Design the rear cover of a 180 mm square servo motor; three go into each robot, 900 a year. The motor's rear face has a round well of 137 mm, out of which an encoder of 36 mm diameter stands by up to 5 mm. Three M4 threads, 10 mm deep, lie evenly spaced on a 146 mm circle round the well. A flat rubber ring, 137 mm inside and 154 mm outside, seals the joint and is squeezed from 1 to 0.8 mm. The motor must keep out dust and splashes to IP54, and the cover may get knocked in service.

The cover is a top hat turned from 6061 aluminium bar, drilled and painted. At 900 a year, turning needs no tool of its own, and it leaves the sealing face flat and square.

The flange is 154 mm across, the same as the rubber ring, and 4 mm thick. That thickness matters because only three screws press on the ring, 126 mm apart. Their 4.5 mm holes lie on the 146 mm circle, within the ring's width, so each screw squeezes rubber directly beneath it.

The crown is 100 mm across with 3 mm walls, which stand up to knocks. Its bore of 94 mm clears the 36 mm encoder all round. The cap is 36 mm long overall and leaves more than 28 mm behind the encoder. Outer corners have 1 mm chamfers.

The model, in CadQuery:

```python
"""Large motor cap."""

import cadquery as cq

CLEAR = {4: 4.5}
CAP_WALL = 3

d, length = 100, 36
brake_d = 125
well = brake_d + 12
rim = CAP_WALL + 1
lead = 1

# z runs rearward from the face that presses on the rubber ring.
result = (
    cq.Workplane("XY")
    .circle((well + 17) / 2)
    .extrude(rim)
    .edges()
    .chamfer(lead)
    .faces(">Z")
    .workplane()
    .circle(d / 2)
    .extrude(length - rim)
    .faces(">Z")
    .edges()
    .chamfer(lead)
    .faces("<Z")
    .workplane()
    .hole(d - 2 * CAP_WALL, length - CAP_WALL)
    .faces("<Z")
    .edges(cq.selectors.RadiusNthSelector(0))
    .chamfer(lead)
)

cap_screws = (
    cq.Workplane("XY")
    .polarArray((well + 9) / 2, 60, 360, 3)
    .circle(CLEAR[4] / 2)
    .extrude(rim)
)

result = result.cut(cap_screws)
```
